- Seals the door of a small oven for glass capillaries, at up to 65 °C.
- It sits on the door's flat plastic face. When the door is locked by hand, the oven's face stands 2 mm away.
- Room on the door, as x, z and corner radius in mm from the lower left corner: (0, 0, 2), (162, 0, 52), (162, 325, 32), (115, 372, 36), (28, 368, 60), (−58, 368, 55), (−58, 274, 30), (2, 186, 60). The seal must stay inside this line. A pocket for the door's panel begins 11 mm further in.
- At z = 87 a channel in the oven's face crosses the left side and flares toward the inside. Capillaries lie in its middle 8 mm, and nothing may hang over them.
- Along the bottom, from x = −4 to 68, the front of a plastic header takes the place of the oven's face, flush with it and up to z = 5. The header's slot is open from x = −7 on its left, and up to z = 8 above it.
- Opened several times a week.
- 400 a year.

This seal has to close a 2 mm gap under hand force, so it must be soft. I take 3 mm foam, which is squeezed by a third and still follows a moulded door that isn't quite flat.

The band is 8 mm wide, and is placed by hand to within 1 mm. Its outer edge therefore lies 1 mm inside the line: on the line itself, a seal glued 1 mm aside would cross it. To the panel's pocket 2 mm are left. Along the header, whose front ends at z = 5, 4 mm of the band's width bear, and still 3 mm if it is glued 1 mm too high. Its area is about 8,100 mm², so every 10 kPa that the foam pushes back loads the door with some 80 N, about half of it on the lock. A wider band would make the lock harder to turn.

On the left side the band is cut away over 12 mm, 2 mm more above and below than the capillaries take. A gap of just their 8 mm would allow for no slip in placing: a seal glued 1 mm too high or too low would hang 1 mm over the capillaries. With 12 mm, it still stays 1 mm clear of them.

The gap leaves a small leak. Another lies at the lower left corner, where the header's slot reaches 7 mm past the line and the seal can't cover it. The oven's control must make up both.

It is cut in one piece on a steel-rule die and glued to the door. The die is cheap, and a single piece has no joints at the corners.

The model, in CadQuery:

```python
"""Oven gasket, placed as in the whole product: the lower left corner of the brief's line is at x = 92, z = 366.

The door's face is at y = 38, and the oven lies toward +y.
"""

import math
import cadquery as cq

OVEN_DOOR_Y = 38
GASKET = [(92, 366, 2), (254, 366, 52), (254, 691, 32), (207, 738, 36), (120, 734, 60), (34, 734, 55), (34, 640, 30), (94, 552, 60)]
ROW_Z = 453


def outline(corners, grow=0):
    """A wire on the door's face through corners (x, z, radius), counterclockwise, grown or shrunk all round."""
    spots = [cq.Vector(x, OVEN_DOOR_Y, z) for x, z, _ in corners]
    rounded = []
    for k, (_, _, radius) in enumerate(corners):
        before = (spots[k] - spots[k - 1]).normalized()
        after = (spots[(k + 1) % len(spots)] - spots[k]).normalized()
        out = cq.Vector(before.z + after.z, 0, -before.x - after.x) * (1 / (1 + before.dot(after)))
        bend = math.copysign(1, after.cross(before).y)
        rounded.append((spots[k] + out * grow, max(radius + grow * bend, 0.8)))
    wire = cq.Wire.makePolygon([spot for spot, _ in rounded], close=True)
    for spot, radius in rounded:
        corner = min(wire.Vertices(), key=lambda v: (v.Center() - spot).Length)
        wire = wire.fillet2D(radius, [corner])
    return wire


gasket = (
    cq.Workplane("XZ", origin=(0, OVEN_DOOR_Y, 0))
    .add(outline(GASKET, grow=-1))  # it is placed by hand to within 1
    .add(outline(GASKET, grow=-9))
    .toPending()
    .extrude(-3)
)

# the capillaries take the middle 8
gasket = gasket.cut(cq.Workplane("XY").box(30, 3, 12).translate((95, OVEN_DOOR_Y + 1.5, ROW_Z)))

result = gasket
```
